- Last gear of a camera's roll drive, and also of its tilt drive; one design for both, 20 a year.
- It sits on a tolerance ring, 10 mm inside, 11 outside and 4 long, between a shoulder and a circlip 4 mm apart. In the tilt drive the shoulder is the shaft's own, 12 mm across; in the roll drive it is the face of a ground washer, 25 mm across and 1.5 mm thick, that lies against the roll bearing's inner ring. The ring slips at 0.8 to 1.2 N m when the camera is knocked.
- Ratio: 64 teeth, module 0.5.
- In the roll drive it meets a 12-tooth pinion, shifted by +0.35 module, at a centre distance of 19.175 mm; the mating teeth lie 1.5 to 4 mm from the shoulder.
- In the tilt drive it meets a 46-tooth gear at 27.5 mm; those teeth lie 0 to 2.5 mm from the shoulder.
- Normal torque 0.5 N m, at 10 rpm, in a dry housing.

Both places need the same teeth but at opposite ends of the 4 mm seat. I put a 2.5 mm wide toothed rim flush with one end of a 4 mm hub, and the gear is simply turned about for the other drive.

Free-cutting brass suits it: the blank is turned from bar, the bore is reamed and the teeth are hobbed, and brass runs well at this speed. The knock sets the strength. 1.2 N m at a radius of 16 mm is 75 N on a tooth, and 75/(2.5 × 0.5 × 0.42) gives about 143 MPa, below what half-hard brass yields at. In normal work it is about 60 MPa.

The 11 mm bore runs right through, so the tolerance ring bears over its full length but for a chamfer at each end. The hub is 14 mm across, which leaves a wall of 1.5 mm round the ring. Sharp edges would catch on the ring when the gear is pushed over it, so both ends of the bore have a 0.2 mm chamfer, as each end goes on first in one of the drives; that leaves 3.6 mm of full bore for the ring. The chamfer can't be much larger: its mouth is 11.4 mm across, which leaves a face 0.3 mm wide on the tilt drive's 12 mm shoulder. The tooth thickness allows 0.06 mm of backlash.

The part in build123d (millimetres):

```python
"""Camera gear. z = 0 is the toothed end, which lies on the shoulder in the tilt drive; in the roll drive the hub's end, z = 4, lies there."""

from math import acos, cos, pi, radians, sin, tan
from build123d import *

Z = Vector(0, 0, 1)
SIDES = (-1, 1)  # the two flanks of a tooth
CUT = Mode.SUBTRACT
DOWN = (Align.CENTER, Align.CENTER, Align.MAX)


def seats(points, out):
    return [Location(Plane(p, z_dir=out)) for p in points]


SMALL_MODULE = 0.5
SMALL_TEETH = 64
SMALL_W = 2.5
CLUTCH = (10, 11, 4)
CLUTCH_HUB = 14
CLUTCH_LEAD = 0.2  # chamfer at each end of the bore


def turn(*corners, mode=Mode.ADD):
    """Revolves an outline of (diameter, z) corners about z; a third number chamfers that corner."""
    points = [Vector(c[0] / 2, c[1]) for c in corners]
    outline = []
    for k, (corner, p) in enumerate(zip(corners, points)):
        beside = points[k - 1], points[(k + 1) % len(points)]
        outline += [p + (q - p).normalized() * corner[2] for q in beside] if len(corner) > 2 else [p]
    with BuildSketch(Plane.XZ) as section:
        Polygon(*outline, align=None)
    revolve(section.sketch, Axis.Z, mode=mode)


def bore(places, d, depth, lead=0):
    with Locations(*places):
        Cylinder(d / 2, depth, align=DOWN, mode=CUT)
        if lead:
            Cone(d / 2, d / 2 + lead, lead, align=DOWN, mode=CUT)


def half_tooth(module, count, radius, backlash):
    """Half the angle that a 20 degree involute tooth fills at that radius."""
    base = module * count / 2 * cos(radians(20))
    involute = lambda a: tan(a) - a
    return (pi / 2 - backlash / module) / count + involute(radians(20)) - involute(acos(min(base / radius, 1)))


def gear_outline(module, count, backlash, shift=0):
    pitch, thinned = module * (count / 2 + shift), backlash - 2 * shift * module * tan(radians(20))
    root, tip = pitch - 1.25 * module, pitch + module
    start = max(root, module * count / 2 * cos(radians(20)))
    polar = lambda r, a: (r * cos(a), r * sin(a))
    with BuildSketch() as outline:
        with BuildLine():
            for k in range(count):
                middle, step = 2 * pi * k / count, 2 * pi / count
                at = lambda r, side: polar(r, middle + side * half_tooth(module, count, r, thinned))
                for side in SIDES:
                    ThreePointArc(at(start, side), at(pitch, side), at(tip, side))
                    if start > root:
                        Line(at(root, side), at(start, side))
                ThreePointArc(at(tip, -1), polar(tip, middle), at(tip, 1))
                ThreePointArc(at(root, 1), polar(root, middle + step / 2), polar(root, middle + step - half_tooth(module, count, root, thinned)))
        make_face()
    return outline.sketch


SMALL_BACKLASH = 0.06


def small_gear(count):
    with BuildPart() as gear:
        extrude(gear_outline(SMALL_MODULE, count, SMALL_BACKLASH), amount=SMALL_W)
    return gear.part


with BuildPart() as gear:
    add(small_gear(SMALL_TEETH))
    turn((0, 0), (CLUTCH_HUB, 0), (CLUTCH_HUB, CLUTCH[2], 0.3), (0, CLUTCH[2]))
    bore(seats([(0, 0, CLUTCH[2])], Z) + seats([(0, 0, 0)], -Z), CLUTCH[1], CLUTCH[2] / 2, lead=CLUTCH_LEAD)  # either end may go over the tolerance ring first

result = gear.part
```
